- Wheel centre for the rubber-tyred idler that drives a small turntable from its motor.
- Heights are from the middle plane of the tread.
- Tyre: inside diameter 35 mm, 2.4 mm wide, centred on that plane; its tread runs at 42 mm diameter.
- Pin: ground steel, 3.95 mm, standing still. The wheel rests on a seat at −12 mm; a clip on the pin, 7 mm across, has its underside at −0.33 mm.
- The pin ends at +1.1 mm.
- Below the tyre: a deck floor at −3.5 mm in the lowest position, with a 15 mm hole round the pin. Beside the tyre, stay within 20 mm radius to clear the motor's pulley.
- Load: about 0.6 N on the tread, at up to 215 rpm, lightly greased.
- The tread must not wander by more than 0.15 mm from tilt on the pin.
- 50,000 a year.

Tilt decides the bearing. A bore of 4.0 mm on the 3.95 mm pin, 11.55 mm long, lets the tread wander 0.05 / 11.55 × 21 = 0.09 mm. Most of that length hangs below the wheel as a sleeve, 7.4 mm across at its end, which passes through the hole in the deck. The hub fills the space between seat and clip but for about 0.1 mm.

Nylon runs well on ground steel, and the piece is injection moulded. The bore is then reamed, since the moulded hole alone would not hold this play.

The tyre is moulded onto a plain 35 mm seat. A flange under it, 37 mm across and 0.9 mm thick, gives the rubber a shoulder and gives the tool its parting line. It ends 2.1 mm below the tread plane, above the deck floor.

The top is dished 1.8 mm deep, which leaves a 1.7 mm rim and a 1.5 mm web instead of a thick disc. The clip and the pin's end sit inside the dish.

The part in FreeCAD (millimetres):

```python
"""Idler hub. Z = 0 lies 0.5 mm above the middle plane of the tread."""

from math import radians, tan
import FreeCAD as App
import Part
from FreeCAD import Vector

IDLER_Z = -0.5
TYRE_SEAT = 35
TYRE_T = 2.4
IDLER_TOP = -0.9
PIN_D = 4
IDLER_SEAT = -12.5

low, high = IDLER_Z - TYRE_T / 2, IDLER_Z + TYRE_T / 2
floor = low + 0.6
flange = low - 0.9
tip = IDLER_SEAT + 0.05

pin_r = PIN_D / 2
post_r = (PIN_D + 3.4) / 2
root_r = post_r + (flange - tip) * tan(radians(0.6))  # post is wider toward the flange
recess_r = (TYRE_SEAT - 3.4) / 2
seat_r = TYRE_SEAT / 2
flange_r = (TYRE_SEAT + 2) / 2

# Half section, radius by height, turned about Z
section = [
    (pin_r, IDLER_TOP),
    (post_r, IDLER_TOP),
    (post_r, floor),
    (recess_r, floor),
    (recess_r, high),
    (seat_r, high),
    (seat_r, low),
    (flange_r, low),
    (flange_r, flange),
    (root_r, flange),
    (post_r, tip),
    (pin_r, tip),
]
outline = Part.makePolygon([Vector(r, 0, z) for r, z in section + section[:1]])
hub = Part.Face(outline).revolve(Vector(0, 0, 0), Vector(0, 0, 1), 360)

result = hub
Part.show(result)
```
